- Job: in a painting robot's pedestal, cables rise through a hole in an iron web and twist as the turret turns ±115°. This part keeps them off the hole's edge.
- Datum: the web's top face, on the turning axis.
- The hole is 190 mm wide and the web 12 mm thick.
- Four M6 threads go through the web on a 214 mm circle round the axis, at 45° to the line from the axis to the gearbox.
- A round cable comb, 164 mm across, turns with the turret inside the hole's line, from 38 to 44 mm below the datum. Nothing may touch it.
- Below the comb the cables hang free and swing outward, most of all in the first 60 mm.
- A gearbox flange stands on the web, 147 mm from the axis at its nearest.
- Load: the cables' sideways rubbing, a few newtons.
- Dry, clean air. 300 a year.

Cables rub here at every turn of the robot, so I choose acetal, which is smooth and needs no grease. The shape is round throughout and is turned from tube; at 300 a year a mould would not pay.

The spigot is 189.8 mm across for the 190 mm hole. A 10 mm wall leaves a bore of 169.8 mm, which clears the turning comb by 2.9 mm all round. The tube reaches 110 mm below the web's top, so it still surrounds the cables for 66 mm under the comb, where they swing most. Both mouths have 4 mm chamfers inside, so that no cable bends over a sharp edge.

An 8 mm flange, 234 mm across, rests on the web and takes four M6 screws on a 214 mm circle. It ends 30 mm short of the gearbox.

The model, in CadQuery:

```python
"""Media guide. A flanged tube in the web's middle, in which the cables twist. z runs up from the floor; the web's top face, the brief's datum, is at z = 628."""

import cadquery as cq

CLEAR = {3: 3.4, 4: 4.5, 5: 5.5, 6: 6.6, 8: 9, 10: 11, 12: 13.5, 24: 26}
WEB_Z = 628
GUIDE_D, GUIDE_LEN = 190, 110

r = (GUIDE_D - 0.2) / 2
guide = (
    cq.Workplane("XY", origin=(0, 0, WEB_Z))
    .circle(r + 22).extrude(8)
    .faces("<Z").workplane().circle(r).extrude(GUIDE_LEN)
    .faces(">Z").workplane().hole(2 * (r - 10))
)
guide = guide.edges(cq.selectors.RadiusNthSelector(0)).chamfer(4)
guide = guide.faces(">Z").edges(cq.selectors.RadiusNthSelector(-1)).chamfer(1)
guide = guide.faces("<Z").edges(cq.selectors.RadiusNthSelector(-1)).chamfer(1)
guide = (
    guide.faces(">Z").workplane(origin=(0, 0, WEB_Z + 8))
    .polarArray((GUIDE_D + 24) / 2, 45, 360, 4)
    .hole(CLEAR[6])
)

result = guide
```
